- Job: one at each end of a servo rotor; it carries the laminations' torque to the shaft and keeps the magnets in endways.
- Datum: shaft axis and the plate's outer face.
- Shaft seat: 17.05, ground.
- Eight rods, 4 across, run through the laminations at radius 25, 22.5 degrees + 45s.
- Laminations: 64 across, with a 23.7 hole. Magnets lie between radii 12.5 and 30.5, and their flux must not be shorted.
- Nearest fixed part: 3.5 from the laminations' end.
- 6 N m at peak, up to 4,000 rpm; the rotor may reach 130 C.
- The rotor must be balanced to 3.5 g mm in the plane of each plate.
- 40,000 a year.

Ordinary steel would short the magnets, so the plate is austenitic stainless. It is flat with one step and through holes only, which can be pressed from powder and sintered; at 40,000 a year that avoids cutting eight pockets in tough metal.

The disc is 58 across and 2.5 thick. It covers about half of each magnet's end, at its inner and outer parts, which keeps the magnet in, and stays 1 mm from the fixed part. A 2.5 mm bore alone would grip the shaft poorly, so a 22 mm hub makes it 9 long and hides inside the laminations' hole. The bore is reamed to 17, for 0.05 of interference, because stainless grows more than the shaft when hot.

The rod holes are reamed to 3.98 in the same holding. At 6 N m the sixteen rod ends carry only 15 N each. Between the rods lie eight 9 mm pockets at radius 22.5, where balancing putty goes without drilling the rotor.

The model, in CadQuery:

```python
"""Rotor end plate."""

import cadquery as cq

LEAD_IN = 0.5
DOWEL_HOLE = 3.98
CORE_SEAT_D = 17
POLES = 8
ROD_RADIUS = 25
PLATE_D, PLATE_T, PLATE_HUB_D, PLATE_HUB_LEN, PLATE_BLEND = 58, 2.5, 22, 9, 0.8
BALANCE_HOLE, BALANCE_RADIUS = 9, 22.5  # pockets for putty, each worth 8 g mm

bore, hub, rim = CORE_SEAT_D / 2, PLATE_HUB_D / 2, PLATE_D / 2

plate = (
    cq.Workplane("XZ")
    .polyline([
        (bore + LEAD_IN, 0),
        (rim, 0),
        (rim, PLATE_T),
        (hub, PLATE_T),
        (hub, PLATE_HUB_LEN),
        (bore + LEAD_IN, PLATE_HUB_LEN),
        (bore, PLATE_HUB_LEN - LEAD_IN),
        (bore, LEAD_IN),
    ])
    .close()
    .revolve(360, (0, 0, 0), (0, 1, 0))
    .edges(cq.selectors.BoxSelector(
        (-hub - 1, -hub - 1, PLATE_T - 0.1),
        (hub + 1, hub + 1, PLATE_T + 0.1),
        boundingbox=True,
    ))
    .fillet(PLATE_BLEND)
)

result = (
    plate
    .faces(">Z").workplane(origin=(0, 0, 0))
    .polarArray(ROD_RADIUS, 180 / POLES, 360, POLES)
    .hole(DOWEL_HOLE)
    .faces(">Z").workplane(origin=(0, 0, 0))
    .polarArray(BALANCE_RADIUS, 0, 360, POLES)
    .hole(BALANCE_HOLE)
)
```
